Each piston of a pneumatic slide pushes a front plate through a rod. Distances run from the rod's face at the plate.

- Plate: clamped to that face, with a steel washer of 18 x 6.4 x 1.6 mm between, by an M6 screw that enters 8.8 mm. The rod must be held against turning while this is tightened with the slide extended.
- Bush: 10 mm bore. Rod seal: for 10 mm, its lip 9.5 mm when free. Both are slid on over the plate end, and in use the seal never comes nearer than 3.7 mm to the face.
- Piston: a 2 mm washer with 8.3 mm bore bears at 115 mm. Behind it the piston has an 8 mm centring bore, 5 mm deep, then M6 to 16 mm depth.
- Loads at 10 bar: 491 N push, 412 N pull.
- 80 mm stroke at 0.8 m/s, damp compressed air.
- 3,000 a year.

Damp air and a sliding seal call for a rustproof, smooth rod. I take bright bar of stainless 303, turn both ends and grind the shank centreless to 9.95 mm for the 10 mm bush.

The plate end is the awkward one, because it needs spanner flats and the seal has to pass over it. I turn it down to 9.2 mm, inside the free lip, and mill 8 mm flats only 3 mm long. A 30° ramp then opens the lip onto the shank. It ends 3.65 mm from the face, just short of where the seal works. The M6 thread is 11 mm deep.

At the other end a shoulder at 115 mm clamps the washer. A 7.96 mm pilot, 6 mm long, passes through it and centres the piston, so the thread doesn't have to. An M6 stud with 8 mm of thread follows. Its 4.6 mm neck sees 412 / 16.6 = 25 MPa from the air.

The part in CadQuery (millimetres):

```python
"""Rod."""

from math import radians, tan
import cadquery as cq

LEAD = 0.3  # lead-in of seats
SEAL_LEAD, SEAL_RAMP = 0.6, 0.6 / tan(radians(30))  # 30 degree lead-in that a seal passes
TAP_DRILL = {3: 2.5, 4: 3.3, 5: 4.2, 6: 5, 8: 6.8}
RUN_OUT = 3  # drilled beyond a blind thread or reamed hole
ROD_D, ROD_PLAY, ROD_L, ROD_THREAD, ROD_FLATS, ROD_FLATS_L = 10, 0.05, 115, 11, 8, 3
ROD_END_D, ROD_END_BREAK = 9.2, 0.1  # the end with the spanner flats passes inside the rod seal's lip
PILOT_D, PILOT_PLAY, PILOT_L, STUD_NECK_D, STUD_NECK_W, STUD_END = 8, 0.04, 6, 4.6, 2, 16


def tapped(size, depth):
    """A blind metric thread, up from the origin, that ends in the point of a 140 degree drill."""
    drill, drilled = TAP_DRILL[size], depth + RUN_OUT
    return turned([(0, 0), (size, 0), (size, depth), (drill, depth), (drill, drilled),
                   (0, drilled + drill / 2 / tan(radians(70)))])


def turned(points):
    """A round piece, from the (diameter, z) corners of its half section."""
    return (
        cq.Workplane("XZ")
        .polyline([(d / 2, z) for d, z in points])
        .close()
        .revolve(360, (0, 0, 0), (0, 1, 0))
    )


def ring(inner, outer, start, width):
    """A plain ring or groove."""
    return turned([(inner, start), (outer, start), (outer, start + width), (inner, start + width)])


PILOT_END, ROD_TIP = ROD_L + PILOT_L, ROD_L + STUD_END
ROD_END = [(ROD_END_D - 2 * ROD_END_BREAK, 0), (ROD_END_D, ROD_END_BREAK), (ROD_END_D, ROD_FLATS_L)]
ROD_RAMP_END = ROD_FLATS_L + (ROD_D - ROD_PLAY - ROD_END_D) / 2 * SEAL_RAMP / SEAL_LEAD
ROD_STUD = [(PILOT_D - PILOT_PLAY, ROD_L), (PILOT_D - PILOT_PLAY, PILOT_END - LEAD), (PILOT_D - PILOT_PLAY - 2 * LEAD, PILOT_END),
            (6, PILOT_END), (6, ROD_TIP - (6 - STUD_NECK_D) / 2), (STUD_NECK_D, ROD_TIP)]

shank_d = ROD_D - ROD_PLAY
flats = (
    cq.Workplane("XY")
    .pushPoints([(0, -(ROD_FLATS + ROD_D) / 2), (0, (ROD_FLATS + ROD_D) / 2)])
    .rect(ROD_D, ROD_D)
    .extrude(ROD_FLATS_L)
)
rod = (
    turned([(0, 0), *ROD_END, (shank_d, ROD_RAMP_END), (shank_d, ROD_L), *ROD_STUD, (0, ROD_TIP)])
    .cut(ring(STUD_NECK_D, ROD_D, PILOT_END, STUD_NECK_W))
    .cut(tapped(6, ROD_THREAD))
    .cut(flats)
)

result = rod
```
